A quadcopter's folding arm is a channel, open below, that holds wires and a sprung detent. This part closes it. The datum is the elbow axis: x toward the motor at x 46, y outward, z from the floor.

- The channel's mouth is at z 47.3. It narrows from y +8.9/−8.4 at x 0 to +7.3/−6.1 at x 38.
- The detent's plunger and spring lie along y 0 as far as x 26.1, with their underside at z 48.5, and must not drop.
- A boss for a 1.4 mm screw ends at x 11.6, y 6.3, z 49.5.
- A leg is fitted afterwards. Its round flange, 12 mm in radius about the motor axis, has its top at z 46.4.
- When folded, the arm must stop against the fixed arm's side: an upright face 9.75 mm from the elbow axis, its normal 46.2° from x toward +y. The detent presses it there with 0.04 N m. This face ends at z 47.1. The channel swings over the fixed arm, which reaches up to z 47.2 there, but for the detent's cam, 5.2 mm in radius about the elbow axis, which stands up into the channel.
- 100,000 a year of this hand.

The channel needs a lid, the detent a floor and the folded arm a stop. One ABS moulding gives all three, parted at its inner face.

The lid is a 1.1 mm plate that follows the channel with 0.1 mm of play a side. Its top at z 48.4 lies 0.1 mm under the plunger and spring. Under the spring the keel's hollow opens the plate, so a rib along the middle carries the spring there.

Below the plate stands a hollow keel, 1.4 mm deep. Its elbow end is cut at 46.2°, so that it meets the fixed arm across its whole width and not at a corner.

One screw at the elbow end is enough, because the other end tucks in above the leg's flange, about 1.5 mm deep on the centre line, and the leg holds it up. The screw's head sits in a well with 1 mm of plastic above it, and the well is open toward the outer edge.

CAD program (CadQuery, mm):

```python
"""Arm cover A."""

import math
import cadquery as cq

WALL = 1.2
PLAY = 0.1
SMALL_SCREW = 1.4  # tapping screws
CLEAR = {SMALL_SCREW: 1.6}
WELL = {SMALL_SCREW: 3.0}
UNFOLD = 133
FORK_R = 9.8
FORK_FLARE = 3.2
CHEEK_LOW = 47.1
KNUCKLE_LOW = CHEEK_LOW + 0.2
KNUCKLE_R = 9.6
STOP_X = 4.9
ARM_LENGTH = 46
ARM_OUTER, ARM_INNER = ((-STOP_X, 10.3), (38, 8.5)), ((0.6, -KNUCKLE_R), (38, -7.3))
COVER_SCREW, COVER_START, COVER_TOP, KEEL = (11.6, 6.3), 9, KNUCKLE_LOW + 1.1, 45.9
PLUNGER_ENDS = (12.1, 15.1)
SPRING_FITTED = 11
SPRING_SEAT, GUIDE_START, GUIDE_HALF = PLUNGER_ENDS[1] + SPRING_FITTED, 5.6, 3.9
POD_R = 13.3
POD_BOTTOM = 45
LEG_TOP = 46.4
LEG_FLANGE_R = 12
LEG_SCREW_R = 10.5


def tan(degrees):
    return math.tan(math.radians(degrees))


def polar(radius, degrees):
    return radius * math.cos(math.radians(degrees)), radius * math.sin(math.radians(degrees))


def outline(corners, z, inset=0):
    """A closed wire through corners (x, y) that run anticlockwise, moved in by inset."""
    points, tips = [cq.Vector(x, y, z) for x, y in corners], []
    for k, point in enumerate(points):
        a = (point - points[k - 1]).normalized()
        b = (points[(k + 1) % len(points)] - point).normalized()
        left = cq.Vector(-a.y - b.y, a.x + b.x, 0)
        tips.append(point + left * (inset / (1 + a.dot(b))))
    return cq.Wire.makePolygon(tips, close=True)


def prism(corners, z0, z1, draft):
    """The outline at z0, narrowing by the draft toward z1."""
    wires = [outline(corners, z0), outline(corners, z1, abs(z1 - z0) * tan(draft))]
    return cq.Workplane(obj=cq.Solid.makeLoft(wires, True))


def slab(x0, x1, y0, y1, z0, z1):
    return cq.Workplane("XY", origin=(x0, y0, z0)).box(x1 - x0, y1 - y0, z1 - z0, centered=False)


def post(x, y, z0, z1, d):
    """A round post of diameter d from z0 to z1."""
    return cq.Workplane("XY", origin=(x, y, z0)).circle(d / 2).extrude(z1 - z0)


def beam(inset):
    """The beam from the knuckle to the pod."""
    (nose, nose_y), (end, outer_y) = ARM_OUTER
    inner_y, nose_x = ARM_INNER[1][1], -1
    corners = [
        polar(KNUCKLE_R - inset, -86.5),
        (end, inner_y + inset),
        (end, outer_y - inset),
        (nose_x, nose_y - inset - (nose_x - nose) * 0.04),
    ]
    return cq.Workplane("XY", origin=(0, 0, 44)).polyline(corners).close().extrude(6)


def keel(wall=0.0):
    """The ridge under the arm cover. Its slanted end meets the fixed arm when folded."""
    facing = math.radians(90 - (180 - UNFOLD) + FORK_FLARE)

    def start(y):
        return (FORK_R - 0.05 - y * math.sin(facing)) / math.cos(facing)

    if wall:
        corners = [(start(-5) + 1.6, -3.8), (31.5, -3.3), (31.5, 4.2), (15.5, 4.3), (14.2, 2.9), (start(2.9) + 2, 2.9)]
    else:
        corners = [(start(-5), -5), (36, -4.4), (36, 5.4), (14.5, 5.6), (13.2, 3.9), (start(3.9), 3.9)]
    return prism(corners, KNUCKLE_LOW + wall + 0.1 * bool(wall), KEEL + wall, 8)


pod, top, (x, y) = (ARM_LENGTH, 0), COVER_TOP, COVER_SCREW

cover = (
    slab(COVER_START, ARM_LENGTH, -12, 12, KNUCKLE_LOW, top)
    .union(slab(GUIDE_START, COVER_START, -GUIDE_HALF, GUIDE_HALF, KNUCKLE_LOW, top))
    .union(keel())
    .union(post(*pod, POD_BOTTOM, top, 2 * POD_R - 0.6))
    .union(post(x, y, top, KNUCKLE_LOW + 2.2, 4.6))
    .intersect(beam(WALL + PLAY))
    .cut(post(*pod, 44, LEG_TOP + 0.05, 2 * LEG_FLANGE_R + 0.2))
    .cut(post(*pod, 44, 50, 2 * LEG_SCREW_R))
    .cut(keel(1.1))
)
cover = cover.union(slab(14, SPRING_SEAT, -WALL / 2, WALL / 2, KEEL + 1, top))  # it carries the spring

# The well for the screw's head, its clearance hole, and the well's opening to the side
mouth, seat = 45, KNUCKLE_LOW + 1.2
well_r = WELL[SMALL_SCREW] / 2
well = cq.Solid.makeCone(
    well_r, well_r + (seat - mouth) * tan(0.7), seat - mouth, cq.Vector(x, y, seat), cq.Vector(0, 0, -1)
)
side = [(x - 1.2, y), (x + 1.2, y), (x + 1.2, 12), (x - 1.2, 12)]
cover = (
    cover.cut(cq.Workplane(obj=well))
    .cut(post(x, y, seat - 0.1, 50, CLEAR[SMALL_SCREW]))
    .cut(prism(side, seat, mouth, -0.7))
)

result = cover
```
